- Sets the vacuum or the pressure of a pump by hand while it runs. Turning it moves the upper end of a valve spring.
- Datum: top face of the upright valve body; depths count down from it.
- Body: 33.2 mm across to 6 mm, with a greased O-ring 1.4 to 4 mm down that needs a 33.5 mm bore; a stop groove from 6 to 14.5 mm, 29 mm across at its root; then an M36 x 1.5 male thread to 29 mm.
- Travel: 5 mm upward from contact with the datum face, ended by an M3 x 6 set screw running in the groove.
- An air opening starts 28 mm down and must never be covered.
- Spring: 12 mm outside, 10 mm inside, up to 6.4 N. It stands on the axis and must stay centred.
- Up to 0.6 bar vacuum inside; turning torque under 1 N m.
- 5 to 40 °C room, blast air to 70 °C.
- Yearly need: 800.

This is a threaded cap whose inside does most of the work. It is moulded in PA6-GF30, so the M36 thread, sealing bore, spring seat and grip come from one tool at 800 a year. The glass fibre keeps the thread stiff in warm air.

The inner roof lands on the body at the tight end. The stop screw's hole lies 12.5 mm below that roof, so the 3 mm screw meets the groove's upper wall after 12.5 - 1.5 - 6 = 5 mm. The hole sits on a ridge between two flutes, where the wall is thicker.

The thread ends 14.5 mm above the rim. Beyond it the bore is smooth, so the O-ring never runs onto the thread. The rim reaches 24 mm down at most, 4 mm short of the air opening.

A hollow boss, 3 mm high, centres the spring without making a thick lump in the roof. The roof is 2.5 mm thick; 0.6 bar stresses it to 1.24 x 0.06 x 16.7² / 2.5² = 3.3 N/mm².

The grip is 44 mm across with twelve flutes.

The part in CadQuery (millimetres):

```python
"""Valve knob, upright. Z counts up from its rim; screwed tight, the valve body's top face lies at Z = 24."""

from math import radians, tan
import cadquery as cq

DRAFT = 1
SLOPE = tan(radians(DRAFT))
VALVE_D = 36
VALVE_SPIGOT = 33.2
STOP_SCREW = (3, 6)
STOP_Z = 11.5
CAP_KNOB_D = 44
CAP_KNOB_H = 27
CAP_KNOB_ROOF = 3
CAP_KNOB_THREAD = 14.5
CAP_KNOB_FLUTES = 12


def turned(*corners):
    """A solid turned about Z from corners (radius, z)."""
    return cq.Workplane("XZ").polyline(corners).close().revolve(360, (0, 0, 0), (0, 1, 0))


def fluted(d, height, flutes, flute_r, depth, edge):
    grip = turned((0, 0), (d / 2, 0), (d / 2 - 2 * height * SLOPE, height), (0, height))
    grip = grip.faces(">Z").edges().fillet(edge)
    flute = cq.Solid.makeCone(flute_r, flute_r + 2 * height * SLOPE, height)
    cutters = (
        cq.Workplane("XY")
        .polarArray(d / 2 + flute_r - depth, 180 / flutes, 360, flutes)
        .eachpoint(lambda loc: flute.moved(loc))
    )
    return grip.cut(cutters)


def knob_moulding():
    roof, bore = CAP_KNOB_H - CAP_KNOB_ROOF, VALVE_SPIGOT / 2 + 0.1
    cavity = turned(
        (0, 0), (VALVE_D / 2, 0), (VALVE_D / 2, CAP_KNOB_THREAD),
        (bore + 0.45, CAP_KNOB_THREAD), (bore + 0.08, CAP_KNOB_THREAD + 1), (bore, roof),
        (4.8, roof), (4.6, roof - 3), (3.2, roof - 3), (3, roof), (0, roof),
    )
    recess = cq.Workplane("XY", origin=(0, 0, CAP_KNOB_H)).circle(33 / 2).extrude(-0.5)
    return fluted(CAP_KNOB_D, CAP_KNOB_H, CAP_KNOB_FLUTES, 8, 1.2, 1.5).cut(cavity).cut(recess)


stop_hole = cq.Workplane("YZ", origin=(0, 0, STOP_Z)).circle(STOP_SCREW[0] / 2).extrude(CAP_KNOB_D)

result = knob_moulding().cut(stop_hole)
```
